On a small gantry robot a stepper motor sits inside a hollow beam and sticks out through the beam's rear wall. The opening needs a cover that keeps out fingers and glue.
- Datum: motor axis on the beam's rear face, x along the beam, mm.
- The opening runs from x −32 to 73 and is 59 high. At x −32 a column adjoins, flush with the beam.
- The motor is 57 square and stands 6 proud of the face. It runs hot and must not be touched.
- M3 threads are ready at x −18 and 62, y ±41, in a wall 4 thick.
- The beam is 100 high.
- Removable from behind with a hex key, for access to the motor's plug.
- No load but handling knocks.
- Make 300 a year.

A shallow box with two screw flanges does this job, and at 300 a year it is cheapest folded from one laser-cut blank. I use 1.5 mm DC01, powder coated, which stands up to knocks.

The box is 112 × 66 mm and centred at x 22, so it overlaps the opening by 2 mm at the column end and 5 mm at the other. It is 14 mm deep. Inside that leaves 12.5 mm, or 6.5 mm behind the motor, so the hot case does not touch the cover.

Six bends form it: four walls, and a flange along each long side. The flanges bring the height to 92 mm, within the beam's 100, and carry the four screws. The end walls stop 0.3 mm short of the face, so that only the flanges seat and the hood does not rock. The folds leave the corners open by about 3 mm, which saves welding and still stops a finger, but not glue. At the column end the long walls stop 1.75 mm short of the opening's end, so glue that runs down the beam there would get in at the upper corner. It could also creep in through the 0.3 mm under the end walls. I therefore fill all four corners with a bead of non-sag polyurethane sealant over the full 14 mm, and run it on along the foot of both end walls to fill the 0.3 mm there. It is laid after coating and cures with the flanges down on a flat plastic film, so it ends level with them and meets the beam's face. It sticks to the hood alone, which still comes off with its four screws.

The part in build123d (millimetres):

```python
"""X motor hood. Origin: the middle of the box on the beam's rear face, at x 22 from the motor's axis; z points away from the beam."""

from build123d import *

CLEARANCE = {3: 3.4, 4: 4.5, 5: 5.5, 6: 6.6}
THIN = 1.5
SEAM = 0.3  # between the end walls and the beam's face
X_HOOD = (112, 66, 14)
X_HOOD_SCREWS = (80, 82)
SIDES = {"+X": (1, 0, 0), "-X": (-1, 0, 0), "+Y": (0, 1, 0), "-Y": (0, -1, 0), "+Z": (0, 0, 1), "-Z": (0, 0, -1)}
HANGING = (Align.CENTER, Align.CENTER, Align.MAX)


def spot(side, level, point):
    """A point on a face that looks toward side: level along that axis, point along the other two."""
    place = list(point)
    place.insert("XYZ".index(side[1]), level)
    return tuple(place)


def on_face(side, level, points):
    """Places on a face, each with its z axis out of the face."""
    return [Plane(spot(side, level, p), (0, 1, 0) if side[1] == "X" else (1, 0, 0), SIDES[side]).location for p in points]


def four(width, height, centre=(0, 0)):
    return [(centre[0] + a * width / 2, centre[1] + b * height / 2) for a in (-1, 1) for b in (-1, 1)]


def about(size, centre=0):
    return centre - size / 2, centre + size / 2


def outline(corners):
    """A sketch through corners (x, y) or (x, y, radius)."""
    points = [tuple(c[:2]) for c in corners]
    area = sum(a[0] * b[1] - a[1] * b[0] for a, b in zip(points, points[1:] + points[:1]))
    with BuildSketch() as sketch:
        Polygon(*(points if area > 0 else points[::-1]), align=None)
        for x, y, radius in (c for c in corners if len(c) == 3):
            fillet(sketch.vertices().sort_by_distance((x, y, 0))[0], radius)
    return sketch.sketch


def folded(middle, t):
    """The section of a sheet with square bends, from the corners of its middle line."""
    points = [Vector(p) for p in middle]
    ways = [(b - a).normalized() for a, b in zip(points, points[1:])]
    left, right = [], []
    for p, before, after in zip(points, ways[:1] + ways, ways + ways[-1:]):
        turn = before.cross(after).Z
        shift = Vector(0, 0, 1).cross(before + after if turn else before) * (t / 2)
        for edge, sign in ((left, 1), (right, -1)):
            corner = p + shift * sign
            edge.append((corner.X, corner.Y, t if turn * sign > 0 else 2 * t) if turn else (corner.X, corner.Y))
    return outline(left + right[::-1])


def along(axis, sketch, span, mode=Mode.ADD):
    """Extrudes a sketch, drawn in the other two axes, over a span of this one."""
    start, length = min(span), abs(span[1] - span[0])
    plane = {"X": Plane.YZ.offset(start), "Y": Plane.XZ.offset(-start), "Z": Plane.XY.offset(start)}[axis]
    extrude(plane * sketch, length, SIDES["+" + axis], mode=mode)


def opening(side, level, points, d, depth):
    with Locations(*on_face(side, level, points)):
        Cylinder(d / 2, depth, align=HANGING, mode=Mode.SUBTRACT)


(length, width, height), t = X_HOOD, THIN
end, side, top, ear = (length - t) / 2, (width - t) / 2, height - t / 2, X_HOOD_SCREWS[1] / 2 + 5
# After coating, polyurethane sealant fills the four corners that the folds leave open and the seam under the end walls, level with the flanges' seats.
with BuildPart() as hood:
    along("X", folded([(-ear, t / 2), (-side, t / 2), (-side, top), (side, top), (side, t / 2), (ear, t / 2)], t), about(length - 5 * t))
    along("Y", folded([(-end, SEAM), (-end, top), (end, top), (end, SEAM)], t), about(width - 5 * t))
    opening("+Z", t, four(*X_HOOD_SCREWS), CLEARANCE[3], t)

result = hood.part
```
